Loose half of a split gear in a robot's wrist. Springs turn it against the main wheel, so that together they grip the pinion's teeth without play. Datum: the main wheel's rear face.

- Teeth as the main wheel's: module 1, 20°, 68 teeth, to mesh with 18.
- It turns on the wheel's hub, 48.97 mm across and 3.0 mm long. A nut 58 mm across closes the hub's end.
- Four springs at radius 28 mm, 90° apart: 4 mm thick, 10 long free, 7 fitted, 23 N each, half sunk in the wheel.
- A 2 mm pin stands out of the wheel at radius 28, midway between two springs. It must stand free while the gears mesh, and hold the springs wound when they don't.
- In mesh, the gear leads the wheel by 0.2°.
- Grease; 400 a year.

The springs turn the gear with 4 × 23 N × 28 mm ≈ 2.6 N m, which is 75 N at the teeth. Even at 2.9 mm width that makes only 75 / (2.9 × 0.43) ≈ 60 MPa, so the hub's length can set the width: 0.1 mm of float remains between wheel and nut. The bore of 49.00 leaves 0.03 of play on the hub.

Flanks rub whenever the joint reverses, so the gear is of case-hardened 16MnCr5. It is turned, pocketed, hobbed and hardened; then bore and sliding face are ground.

Each pocket is 2.1 mm deep, half a spring, and leaves a floor of 0.8 mm toward the nut. At 10.5 mm length it takes the spring unloaded. The pocket ends are shifted by the 0.2° of lead, so the springs are 7 mm long in mesh.

Four holes of 2.5 mm lie between the pockets. The pin fits any of them, since 68 teeth divide by four, and has 0.25 mm of air all round.

The part in CadQuery (millimetres):

```python
"""Spindle scissor. z = 0 is its face toward the nut; the main wheel's rear face, the datum, lies at z = 2.9."""

import math
import cadquery as cq

LEAD = 0.5


def polar(radius, angle):
    return radius * math.cos(math.radians(angle)), radius * math.sin(math.radians(angle))


BACKLASH = 0.04
SPINDLE_MODULE = 1
SPINDLE_TEETH = 68
WIDTH = 2.9
BORE = 49
PIN = 2
RADIUS = 28  # of springs and pin
POCKET = 4.6  # its width
CUTTER = 2
COIL = 4
FREE = 10
FITTED = 7
SCISSOR_SPRINGS = (0, 90, 180, 270)
SCISSOR_PIN_ANGLE = 45
MESH_EASE = 0.05
MESH_PLAY = 2 * BACKLASH + 2 * MESH_EASE * math.tan(math.radians(20))


def toothed(blank, module, teeth, width):
    """Cuts involute teeth of 20 degrees into a blank; one tooth stands on +x."""
    pitch = module * teeth / 2
    base, root, tip = pitch * math.cos(math.radians(20)), pitch - 1.25 * module, pitch + 1.05 * module

    def involute(r):
        return math.tan(math.acos(base / r)) - math.acos(base / r)

    def half(r):
        return math.degrees((math.pi * module / 2 - BACKLASH) / (2 * pitch) + involute(pitch) - involute(r))

    step = 360 / teeth
    outline = cq.Workplane("XY").moveTo(*polar(root, -half(root)))
    for k in range(teeth):
        angle = k * step
        if k:
            outline = outline.lineTo(*polar(root, angle - half(root)))
        outline = (
            outline
            .threePointArc(polar(pitch, angle - half(pitch)), polar(tip, angle - half(tip)))
            .lineTo(*polar(tip, angle + half(tip)))
            .threePointArc(polar(pitch, angle + half(pitch)), polar(root, angle + half(root)))
        )
    return blank.intersect(outline.close().extrude(width))


def collar(d, bore, length, edge=LEAD):
    """A plain ring with broken edges."""
    return cq.Workplane("XY").circle(d / 2).circle(bore / 2).extrude(length).faces("|Z").edges().chamfer(edge)


def play_angle(module, teeth):
    """The degrees that a gear turns through the backlash of its mesh."""
    return math.degrees(2 * MESH_PLAY / module / teeth)


def spring_pocket(seat):
    """Each pocket bears one end of its spring, and is long enough to take the spring free."""
    length, depth = FREE + LEAD, COIL / 2 + 0.1
    return (
        cq.Workplane("XY")
        .box(POCKET, length, depth, centered=(True, True, False))
        .edges("|Z").fillet(CUTTER / 2)
        .translate((RADIUS, seat - length / 2, WIDTH - depth))
    )


lead = play_angle(SPINDLE_MODULE, SPINDLE_TEETH)

blank = collar(SPINDLE_MODULE * (SPINDLE_TEETH + 2), BORE, WIDTH, 0.3)
result = toothed(blank, SPINDLE_MODULE, SPINDLE_TEETH, WIDTH)

# spring pockets
pocket = spring_pocket(FITTED / 2 - RADIUS * math.radians(lead))
for angle in SCISSOR_SPRINGS:
    result = result.cut(pocket.rotate((0, 0, 0), (0, 0, 1), angle))

# The wheel's pin stands free in any one of the holes while the gears mesh, and keeps the springs wound when they don't.
pin_holes = (
    cq.Workplane("XY", origin=(0, 0, -1))
    .polarArray(RADIUS, SCISSOR_PIN_ANGLE - lead, 360, len(SCISSOR_SPRINGS))
    .circle((PIN + 0.5) / 2)
    .extrude(WIDTH + LEAD + 1)
)
result = result.cut(pin_holes)
```
